I need a post that holds a cabinet's side cover away from its side frame. There are four a side, eight a robot, so 1200 a year.

The frame is 8 mm plate with a 5.5 mm hole for each post. The cover's inner face is 56 mm from the frame's outer face. On it stands an M5 stud, 12 mm long, with a flange 6.5 mm across and 1 mm thick at its root.

On each side one post also stops the opening door. The door's arm is 8 mm thick and runs 13.8 to 21.8 mm from the frame. Fully open, its edge must come to rest 7 mm from the post's axis, whichever way the post happens to be turned.

Take the load on that post as 110 N, square to the arm: a 30 N hand and about 14 N of surplus from the gas springs, acting at 400 mm, against a stop at 160 mm. The posts stand inside the cover, where some ethanol may reach.

The post must fill a 56 mm gap and stop the arm 7 mm from its axis at any angle of rotation. That calls for a round bar of 14 mm; a hexagon would stop the door at a different place each time it was tightened. At 1200 a year it is turned from 6061 and anodised, and all eight are the same.

Each end has an M5 thread 15 mm deep, which takes the 12 mm stud with room to spare and leaves 26 mm solid in between. At the cover's end the thread starts with a recess, 7 mm wide and 2 mm deep. It swallows the stud's flange, so the post's face seats on the sheet.

The door's stop bends the post most at the frame. There the face is a ring of 13 mm outside and 5 mm inside: 110 N x 17.8 mm / 211 mm³ = 9 MPa, little for this alloy. Both rims have a 0.5 mm chamfer.

CAD program (OpenSCAD, mm):

```openscad
// Cover spacer.

$fn = 96;

HALF = 500;
T = 2;
INNER = 434;
PLATE = 8;
OUTER = INNER + PLATE;
SPACER_D = 14;
SPACER_L = HALF - T - OUTER;
eps = 0.01;

// A hole that goes down from z = 0.
module drill(d, depth) {
    translate([0, 0, -depth])
        cylinder(d = d, h = depth + eps);
}

module pillar(d, length) {
    rotate_extrude()
        polygon([
            [0, 0],
            [d / 2 - 0.5, 0],
            [d / 2, 0.5],
            [d / 2, length - 0.5],
            [d / 2 - 0.5, length],
            [0, length]
        ]);
}

difference() {
    pillar(SPACER_D, SPACER_L);
    mirror([0, 0, 1]) drill(5, 15);
    translate([0, 0, SPACER_L]) {
        drill(5, 15);
        drill(7, 2);  // clears the weld stud's flange
    }
}
```
